At the back of an oil-filled gearbox is a 52 mm service opening, centred on the oil level. We need its cover, 600 a year. Take the opening's centre on the machined back face as datum. Four M5 threads lie on a 63 mm circle at 45°. A bought oil sight glass with a G1/2 thread, 10 mm long, and a 28 mm sealing collar goes in the middle, so that the level can be read. A breather plug beside the opening leaves a circle of 80 mm free on the face. Inside, turning parts come no nearer than 27.8 mm to the face. The case is vented, so there is no pressure but that of the standing oil inside, and a dusty hall outside. The cover comes off for inspection and must seal again each time.

With only a few centimetres of oil behind it, the cover only has to seal, locate and hold the glass. It is turned from cast iron bar, drilled, tapped and painted.

A spigot of 51.97 mm enters the opening by 7 mm and carries an O-ring in a groove, so the joint seals on the bore and can be opened again and again without a new gasket. The spigot's end is chamfered to start it in the bore, and it stays 20.8 mm clear of the turning parts.

The plate is 74 mm across, inside the free circle, and leaves 2.75 mm of rim outside the 5.5 mm screw holes. It is 8.5 mm thick; with the spigot that gives 15.5 mm of metal for the glass's 10 mm thread. The flat outer face seats the glass's collar.

The model, in build123d:

```python
"""Access cover."""

from math import cos, radians, sin
from build123d import *

G12 = 20.96
CLEARANCE = {4: 4.5, 5: 5.5, 6: 6.6, 8: 9}
GROOVE_W = 3
GROOVE_DEPTH = 1.5
SLIP = 0.03
HOLDER_PCD = 66
BEVEL = 1
COVER_D, COVER_T, COVER_SPIGOT_D, COVER_SPIGOT_L, COVER_GROOVE_Z, COVER_PCD = 74, 8.5, 52, 7, -3, 63


def circle_of(d, count, start=0):
    """Evenly spaced (x, y) on a pitch circle."""
    angles = [radians(start + 360 * k / count) for k in range(count)]
    return [(d / 2 * cos(a), d / 2 * sin(a)) for a in angles]


HOLDER_SCREWS, COVER_SCREWS = (circle_of(d, 4, 45) for d in (HOLDER_PCD, COVER_PCD))


def ring_groove(d, z, inside=False):
    root = round(d) + (2 if inside else -2) * GROOVE_DEPTH
    return [(d, z - GROOVE_W / 2), (root, z - GROOVE_W / 2), (root, z + GROOVE_W / 2), (d, z + GROOVE_W / 2)]


COVER_OUTSIDE = [
    (COVER_SPIGOT_D - SLIP, -COVER_SPIGOT_L, BEVEL), *ring_groove(COVER_SPIGOT_D - SLIP, COVER_GROOVE_Z), (COVER_SPIGOT_D - SLIP, 0),
    (COVER_D, 0, 0.3), (COVER_D, COVER_T, BEVEL)]


def outline(outside, inside=()):
    """The closed half section (radius, z) of a turned piece, with its chamfers cut."""
    rows = [*outside, *reversed(inside or [(0, outside[0][1]), (0, outside[-1][1])])]
    points = [Vector(row[0] / 2, row[1]) for row in rows]
    path = []
    for k, (row, point) in enumerate(zip(rows, points)):
        neighbours = points[k - 1], points[(k + 1) % len(points)]
        path += [point + (p - point).normalized() * row[2] for p in neighbours] if len(row) > 2 else [point]
    return [(p.X, p.Y) for p in path]


def half_section(outside, inside=()):
    with BuildSketch(Plane.XZ) as sketch:
        Polygon(*outline(outside, inside), align=None)
    return sketch.sketch


with BuildPart() as cover:
    revolve(half_section(COVER_OUTSIDE), Axis.Z)
    Hole(G12 / 2)
    with Locations(COVER_SCREWS):
        Hole(CLEARANCE[5] / 2)

result = cover.part
```
